Design the wheel body for a magnetic wall crawler. Datum: the wheel's middle plane on its axis, z outward, in mm.

- A rubber tyre, 280 inside and 50 wide, is moulded onto it.
- Steel hub: spigot 41.97 in diameter; a flange of 76 bears at z −6. Four 10 mm dowels on a circle of 58 stand 8 proud of the flange.
- A nut, 50 across flats, presses from outside at z 19.
- On the inner side a bearing cover of 76 diameter reaches to z −19.
- Load: 1.9 kN radially. The axle's peak torque of 400 N m may all fall on one wheel.
- Weight counts, because the robot carries itself up the tower.
- Rain, salt air and grit.
- 160 a year.

Everything but the windows and dowel holes is round, so the wheel is turned from 6061-T6, then milled. At 160 a year that needs no casting pattern.

A 12 mm web stands in the middle plane, under the tyre's load, and clears the bearing cover. The rim is 13 mm thick and overhangs the web by 19 mm on each side, with 4 mm fillets at its root. A boss of 52 mm carries the nut's pressure from z 19 to the web.

The dowels take the torque: 400/(4 × 0.029) = 3.4 kN each. On 10 × 8 mm of aluminium that is 43 MPa. Their holes are blind, 8.5 mm deep, and leave 3.5 mm of web.

Six tapered windows, 16 mm wide inside and 48 outside, take out about a third of a kilogram. The spokes between them stay at least 38 mm wide. The rim's inner edges are broken by 0.5 mm for hands.

The part in build123d (millimetres):

```python
"""Wheel."""

import math
from collections import namedtuple
from build123d import *

Z = Vector(0, 0, 1)
LEAD_IN = 0.4  # at the mouth of every seat


def polar(radius, angle):
    return radius * math.cos(math.radians(angle)), radius * math.sin(math.radians(angle))


def mirrored(half):
    """An outline that is symmetric about its first axis, from its upper half."""
    return [*half, *((a, -b, *r) for a, b, *r in reversed(half) if b)]


WHEEL_W = 50
RIM_D, RIM_INSIDE_D, WEB_T, WEB_FILLET = 280, 254, 12, 4
RIM_CHAMFER = 0.5
BOSS_D, BOSS_END = 52, 19  # on the wheel's outer side
WINDOWS, WINDOW = 6, mirrored([(52, 8, 5.5), (107, 24, 5.5)])
HUB_D = 42
HUB_FLANGE_T = 8
DOWEL = (10, 16)
DRIVE_PINS = [polar(29, 45 + 90 * k) for k in range(4)]  # from the hub's flange into the wheel's web
Bore = namedtuple("Bore", "at way d depth through thread pitch length sink fit flat", defaults=(True, 0, 0, 0, 0, False, False))
LAST_DRILLED = {}  # the last piece as it was before its holes, and these holes; the machines' programs start from them


def place(origin, way=Z, x_dir=None):
    """A place whose z axis points that way."""
    return Plane(origin, x_dir=x_dir, z_dir=way).location


def face_of(points):
    """A face through corners (a, b) or (a, b, radius)."""
    corners = [Vector(*p[:2]) for p in points]
    runs = []
    for k, (point, corner) in enumerate(zip(points, corners)):
        radius = point[2] if len(point) > 2 else 0
        back, on = (corners[k - 1] - corner).normalized(), (corners[(k + 1) % len(corners)] - corner).normalized()
        half = math.radians(back.get_angle(on)) / 2
        middle = corner + (back + on).normalized() * (radius / math.sin(half) - radius) if radius else None
        runs.append((corner + back * (radius / math.tan(half)), middle, corner + on * (radius / math.tan(half))))
    edges = []
    for (start, middle, end), (following, _, _) in zip(runs, runs[1:] + runs[:1]):
        edges += [Edge.make_three_point_arc(start, middle, end)] if middle is not None else []
        edges += [Edge.make_line(end, following)] if (following - end).length > 1e-6 else []
    face = Face(Wire(edges))
    return face if face.normal_at().Z > 0 else -face


def outline(points, mode=Mode.ADD):
    add(face_of(points), mode=mode)


def turn(profile, mode=Mode.ADD):
    """Revolves corners (radius, z) about the z axis."""
    revolve(Plane.XZ * face_of(profile), Axis.Z, mode=mode)


def bore_solid(hole):
    r, end = hole.d / 2, hole.depth + 0.2 * hole.through
    mouth = hole.thread / 2 or r
    wall = [(hole.sink / 2, -0.2), (hole.sink / 2, 0), (mouth, hole.sink / 2 - mouth)] if hole.sink else [(mouth, -0.2 * hole.through)]
    wall += [(mouth, hole.length), (r, hole.length), (r, end)] if hole.thread and not hole.through else [(mouth, end)]
    tip = end if hole.through or hole.flat else end + 0.6 * r
    return Solid.revolve(Plane.XZ * face_of([(0, wall[0][1]), *wall, (0, tip)]), 360, Axis.Z).moved(place(hole.at, hole.way))


def drill(*rows):
    """The holes of a piece, its last feature."""
    builder, holes = BuildPart._get_context(), [hole for row in rows for hole in row]
    LAST_DRILLED.update(blank=builder.part, holes=holes)
    for row in rows:
        add([bore_solid(hole) for hole in row], mode=Mode.SUBTRACT)


def holes(points, way, d, depth, **how):
    return [Bore(Vector(p), way, d, depth, **how) for p in points]


def recess(points, way, d, depth):
    return holes(points, way, d, depth, through=False, flat=True)


RIM = [(RIM_INSIDE_D / 2, WEB_T / 2, WEB_FILLET), (RIM_INSIDE_D / 2, WHEEL_W / 2 - RIM_CHAMFER), (RIM_INSIDE_D / 2 + RIM_CHAMFER, WHEEL_W / 2),
       (RIM_D / 2, WHEEL_W / 2)]

r = HUB_D / 2
with BuildPart() as wheel:
    turn([(r + LEAD_IN, -WEB_T / 2), (r, LEAD_IN - WEB_T / 2), (r, BOSS_END - 0.5), (r + 0.5, BOSS_END), (BOSS_D / 2, BOSS_END),
          (BOSS_D / 2, WEB_T / 2, WEB_FILLET), *mirrored(RIM)])
    with BuildSketch():
        with PolarLocations(0, WINDOWS):
            outline(WINDOW)
    extrude(amount=WHEEL_W, both=True, mode=Mode.SUBTRACT)
    drill(recess([(*p, -WEB_T / 2) for p in DRIVE_PINS], Z, DOWEL[0] + 0.1, DOWEL[1] - HUB_FLANGE_T + 0.5))

result = wheel.part
```
